- Job: ties the two side cheeks of a forklift's frame together and carries the mast's pivots.
- Datum: the pivot pins' common axis, which runs across the truck 160 mm above the floor.
- Cheeks: inner faces 690 apart.
- Pivots: two pins, 200 either side of the middle, held by lugs that stand on the front of this part.
- Load from the mast at the pins, both together: 35 kN rearward and 32 kN down. With the load off centre, one pin takes 25 kN of the downward part.
- Room: from 50 to 250 behind the axis; up to 25 above it, where the drive motors begin; down to 85 below it, for ground clearance.
- Wet floors and road dirt.
- 200 a year.

Each pin brings 17.5 kN rearward, and the worse one 25 kN down, 145 mm from a cheek. Treated as simply supported, the beam sees 2.5 kN m in plan and 3.1 kN m upright.

A solid bar, 60 deep by 70 high, bends at 60 + 63 = 123 MPa. The pins stand ahead of it, so it also twists, at about 37 MPa. S355 bears that more than twice over. A tube could match it, but its thin wall would need doubling where the lugs pull.

The bar is sawn to 690 mm and welded between the cheeks. It needs no machining, because the lugs are bored in line after welding. It lies 85 to 145 mm behind the pins and from 10 above to 60 below them. That leaves 15 mm under the motors.

The model, in build123d:

```python
"""Cross beam, drawn on end: z runs along it from the left cheek to the right one, x points ahead and y up.
The origin is the middle of its left end, 115 behind the pivots' axis and 25 below it."""

import math
from build123d import *

CUT = Mode.SUBTRACT


def sin(angle):
    return math.sin(math.radians(angle))


def tan(angle):
    return math.tan(math.radians(angle))


def track(corners, closed=False):
    """Lines and tangent arcs through corners (u, v) or (u, v, radius)."""
    points, nodes = [Vector(c[0], c[1]) for c in corners], []
    for k, corner in enumerate(corners):
        here = points[k]
        if len(corner) < 3 or not corner[2]:
            nodes.append((here, None, here))
            continue
        back, on = (points[k - 1] - here).normalized(), (points[(k + 1) % len(points)] - here).normalized()
        half = back.get_angle(on) / 2
        reach = corner[2] / tan(half)
        nodes.append((here + back * reach, here + (back + on).normalized() * corner[2] * (1 / sin(half) - 1), here + on * reach))
    edges = []
    for k, (start, middle, end) in enumerate(nodes):
        if middle is not None:
            edges.append(Edge.make_three_point_arc(start, middle, end))
        following = nodes[(k + 1) % len(nodes)][0]
        if (closed or k + 1 < len(nodes)) and (following - end).length > 1e-4:
            edges.append(Edge.make_line(end, following))
    return edges


def outline(corners, on=Plane.XY):
    """A sketch from corners (u, v) or (u, v, radius), facing the way its plane does."""
    face = Face(Wire(track(corners, closed=True)))
    return on * (face if face.normal_at().Z > 0 else -face)


def oblong(u0, u1, v0, v1, radius=0):
    return [(u0, v0, radius), (u1, v0, radius), (u1, v1, radius), (u0, v1, radius)]


def block(x0, x1, y0, y1, z0, z1, radius=0, mode=Mode.ADD):
    """A box, with its upright edges rounded."""
    extrude(outline(oblong(x0, x1, y0, y1, radius), Plane.XY.offset(z0)), z1 - z0, mode=mode)


def window(corners, on=Plane.XY):
    extrude(outline(corners, on), 2000, both=True, mode=CUT)


CHEEK_IN = 345
BEAM_W = 60
BEAM_H = 70
width = BEAM_W
height = BEAM_H
length = 2 * CHEEK_IN
wall = 0

with BuildPart() as bar:
    block(-width / 2, width / 2, -height / 2, height / 2, 0, length, 2 * wall)
    if wall:
        window(oblong(wall - width / 2, width / 2 - wall, wall - height / 2, height / 2 - wall, wall))

result = bar.part
```
